This panel carries the charging contacts and the controls at the back of a 260 mm radius robot base; 300 a year. Heights count from the shelf it stands on, depths from its own outer face, which lies 6 mm inside the skirt's outermost line. The skirt's opening is 102 mm wide and runs from 1 mm below the shelf's top to 67 mm above. The shelf has two M4 threads 82 mm apart, 24 mm deep. Two copper contacts, 84 x 13 x 3 mm, sit 11 and 27 mm up, each on two M3 screws 60 mm apart. It also holds an M19 power button with a 22 mm flange, an M12 charge socket and an M12 infrared receiver. If the robot keeps driving against its dock, the contacts take 130 N.

Plate, feet and ribs in one insulating piece, at 300 a year, suit sintered nylon: no mould, and no draft to respect. The face is 100 x 66 x 4 mm, which leaves 1 mm all round in the opening. The three round devices share a row 49 mm up, above the contacts, at 24 mm spacing, so their nuts clear each other.

The dock's push wants to fold the panel inward. Two feet, 16 mm wide and 4 mm thick, reach 32 mm in, and a 3 mm triangular rib on each outer edge ties foot to face up to 53 mm high. With 130 N on the upper contact, 27 mm above the shelf, the panel levers over their inner ends, 8 mm past the screws: about 220 N per screw, or 7 MPa under its head. The contacts' M3 holes are 3.4 mm.

The part in FreeCAD (millimetres):

```python
"""Charge panel. The origin is the middle of its outer face, 33 above the shelf: x to the right as seen from behind the robot, y up, z outward.
PANEL_Y and the 230 in PANEL_SCREW_AT count from the robot's middle."""

import FreeCAD as App
import Part
from FreeCAD import Vector

WALL = 3
PANEL_W, PANEL_H, PANEL_Y, PANEL_T, PANEL_FOOT, PANEL_SCREW_AT = 100, 66, 254, 4, (16, 32), (41, 230)  # charge panel
PAD_SCREWS = 60
PAD_ZS = (-22, -6)
BUTTON_AT, DOCK_EYE_AT, JACK_AT = (24, 16), (0, 16), (-24, 16)
CLEAR = {3: 3.4, 4: 4.5, 5: 5.5, 6: 6.6, 8: 9}  # clearance holes
SIDES = (1, -1)  # the robot's right, then its left
PANEL_HOLES = [(s * PANEL_SCREW_AT[0], PANEL_SCREW_AT[1]) for s in SIDES]


def block(xs, ys, zs):
    size = [abs(b - a) for a, b in (xs, ys, zs)]
    return Part.makeBox(*size, Vector(min(xs), min(ys), min(zs)))


def rod(d, start, end):
    way = Vector(*end) - Vector(*start)
    return Part.makeCylinder(d / 2, way.Length, Vector(*start), way)


def holes(d, places):
    return [rod(d, (x, y, -PANEL_T), (x, y, 0)) for x, y in places]


PAD_HOLES = [(s * PAD_SCREWS / 2, z) for z in PAD_ZS for s in SIDES]

foot, half, (width, reach) = -PANEL_H / 2, PANEL_W / 2, PANEL_FOOT
panel = block((-half, half), (foot, -foot), (-PANEL_T, 0))
top_corners = [e for e in panel.Edges if abs(e.Length - PANEL_T) < 0.01 and e.CenterOfMass.y > -foot - 0.01]
panel = panel.makeFillet(2, top_corners)
cuts = holes(CLEAR[3], PAD_HOLES)
cuts += holes(19.2, [BUTTON_AT])  # 19 mm panel button
cuts += holes(12.2, [JACK_AT, DOCK_EYE_AT])  # M12 barrel socket 5.5 x 2.5, M12 dock receiver

feet = []
for s in SIDES:  # a foot with a rib against the dock's push
    feet.append(block((s * half, s * (half - width)), (foot, foot + PANEL_T), (-reach, 0)))
    outline = [(foot, 0), (foot, -reach), (foot + PANEL_T, -reach), (-foot - 6, 0), (foot, 0)]
    rib = Part.Face(Part.makePolygon([Vector(s * half, y, z) for y, z in outline]))
    feet.append(rib.extrude(Vector(-s * WALL, 0, 0)))
panel = panel.multiFuse(feet).removeSplitter()

for x, y in PANEL_HOLES:
    cuts.append(rod(CLEAR[4], (x, foot, y - PANEL_Y), (x, foot + PANEL_T, y - PANEL_Y)))

result = panel.cut(cuts)
Part.show(result)
```
